A spark electrode for a grill's rear burner needs a holder that also shields its terminal and lead from flame and fat that spits from the front.

Datum: the middle of the burner's window in the back wall; x right, z up, y forward from the wall. The window ends at x = 228, and a burner screw's head reaches x = 244.

The electrode lies along x, pointing left, at y = 9, z = −4, and must seat at x = 251. It has an M8 × 1 thread with a 13 mm nut, and its terminal reaches 34 to the right of the seat. The lead comes through the wall at x = 296, z = −4. A warming rack passes above z = 34.

Behind the wall, the burner's case ends at x = 248, and its 14 mm gas inlet runs out to x = 262 at z = −6. Screws may go through the wall where they miss these. Expect 300 °C. One per grill, 300 a year.

The electrode needs a firm seat square to the wall, and its back end needs a roofless box that a spanner can enter from behind while the cover is off the wall. One piece of 1.2 mm stainless 304 gives both; it is laser cut, bent three times and passivated.

A shelf 22 mm deep stands out from the wall at z = −24, and a front screen rises from it to z = 12, below the rack. They run to x = 308, past the terminal and the hole for the lead. At the left the screen folds back toward the wall as a tab, with its face at x = 251. An 8.3 mm hole in it seats the electrode 9 mm off the wall. The tab stops 1 mm short of the wall, so it can't hold the cover off. Tighten the nut before the cover goes on, and take the cover off to change the electrode: a 13 mm spanner's head is about 28 mm wide, and the screen leaves only 20.8 mm in front of the wall.

A flange below the shelf lies on the wall. Its two 4.5 mm holes, 30 mm apart at z = −36, are open to a driver from the front, and their screws pass below the gas inlet and beside the case.

The part in OpenSCAD (millimetres):

```openscad
/*
Igniter cover.

x is the brief's. y runs backward, with the wall's front face at y = 505, and the window's middle is at z = 89.
*/

$fn = 96;
eps = 0.01;

SKIN = 1.2;
CLEAR_42 = 4.5;
BACK_Y = 505;
SPARK_HOLE = 8.3;
WINDOW_Z = 89;
COVER_X = 251;
COVER_W = 57;
COVER_D = 22;
COVER_Z = 65;
COVER_TOP = 101;
COVER_SCREWS = [[266, 53], [296, 53]];

front = BACK_Y - COVER_D;
spark_y = BACK_Y - 9;
spark_z = WINDOW_Z - 4;
tab_height = 2 * (COVER_TOP - spark_z);

// One face of a bend: an arc of points about its centre, from angle a to angle b.
function fold(centre, r, a, b, steps = $fn / 4) =
    [for (i = [0 : steps]) let (t = a + (b - a) * i / steps)
        centre + r * [cos(t), sin(t)]];

module cover() {
    back_bend = [BACK_Y - 2 * SKIN, COVER_Z - SKIN];
    front_bend = [front + 2 * SKIN, COVER_Z + 2 * SKIN];

    translate([COVER_X + 3, 0, 0])
        rotate([90, 0, 90])
            linear_extrude(COVER_W - 3)
                polygon(concat(
                    [[BACK_Y, COVER_Z - 20]],
                    fold(back_bend, 2 * SKIN, 0, 90),
                    fold(front_bend, SKIN, 270, 180),
                    [[front + SKIN, COVER_TOP], [front, COVER_TOP]],
                    fold(front_bend, 2 * SKIN, 180, 270),
                    fold(back_bend, SKIN, 90, 0),
                    [[BACK_Y - SKIN, COVER_Z - 20]]
                ));
}

// the tab that carries the electrode
module tab() {
    bend = [COVER_X + 2 * SKIN, front + 2 * SKIN];

    translate([0, 0, COVER_TOP - tab_height])
        linear_extrude(tab_height)
            polygon(concat(
                [[COVER_X, BACK_Y - 1]],
                fold(bend, 2 * SKIN, 180, 270),
                [[COVER_X + 10, front], [COVER_X + 10, front + SKIN]],
                fold(bend, SKIN, 270, 180),
                [[COVER_X + SKIN, BACK_Y - 1]]
            ));
}

module spark_hole() {
    translate([COVER_X - eps, spark_y, spark_z])
        rotate([0, 90, 0])
            cylinder(d = SPARK_HOLE, h = 2 * SKIN + eps);
}

module screw_holes() {
    for (p = COVER_SCREWS)
        translate([p[0], BACK_Y + eps, p[1]])
            rotate([90, 0, 0])
                cylinder(d = CLEAR_42, h = 2 * SKIN + eps);
}

difference() {
    union() {
        cover();
        tab();
    }
    spark_hole();
    screw_holes();
}
```
